- Job: holds the foot of a machine's control panel frame out ahead of the main frame. Two are used, 746 mm apart.
- Datum: the front face of the main frame's bottom rail, which is 100 mm high with a 6 mm wall. The part may meet it anywhere in its lower half.
- At the other end stands an upright hollow post, 40 mm wide and 30 mm deep. Its back face is 323 mm ahead of the datum.
- Load: the panel weighs about 40 kg and a person may pull down on it with 500 N. Let one strut carry all of it, 900 N, acting 353 mm ahead of the datum.
- Dry, dusty hall; the joint never needs to come apart.
- 40 a year.

This is a short cantilever, so bending at the rail settles the section: 900 N × 353 mm = 318 Nm.

A 40 × 40 × 3 mm hollow section has a modulus of about 4,760 mm³, which gives 67 MPa. S235 yields at 235 MPa, so there is ample margin for the welds and for a knock from a pallet truck.

The 40 mm width matches the post, so the sides finish flush, and a 40 mm height fits the rail's lower half. A closed tube also resists twisting when someone pulls at one side of the panel.

The strut is sawn square at both ends, 323 mm long, and welded all round. It has no holes: the panel's own screws and studs go into the posts and the crossbars between them, and the saw cut is the only operation before welding.

CAD program (OpenSCAD, mm):

```openscad
// Panel strut, from the post's back face at y = 0 to the main frame's rail at y = 323, with z up. PANEL_Y and PANEL_BACK are measured from the rail's front face.

$fn = 96;

SLIM = 40;
WALL = 3;
TUBE_INNER_R = 2;
SHEET = 2;
PANEL_Y = -355;
PANEL_D = 30;
PANEL_BACK = PANEL_Y + SHEET + PANEL_D;


module rounded_square(size, r) {
    offset(r) offset(delta = -r) square(size);
}


// Cold-formed hollow section (EN 10219) along y, with one corner at the origin.
module box_tube(lx, ly, lz, wall = WALL) {
    translate([0, ly, 0]) rotate([90, 0, 0]) linear_extrude(ly) difference() {
        rounded_square([lx, lz], wall + TUBE_INNER_R);
        translate([wall, wall]) rounded_square([lx - 2 * wall, lz - 2 * wall], TUBE_INNER_R);
    }
}


module panel_strut() {
    box_tube(SLIM, -PANEL_BACK, SLIM);
}


panel_strut();
```
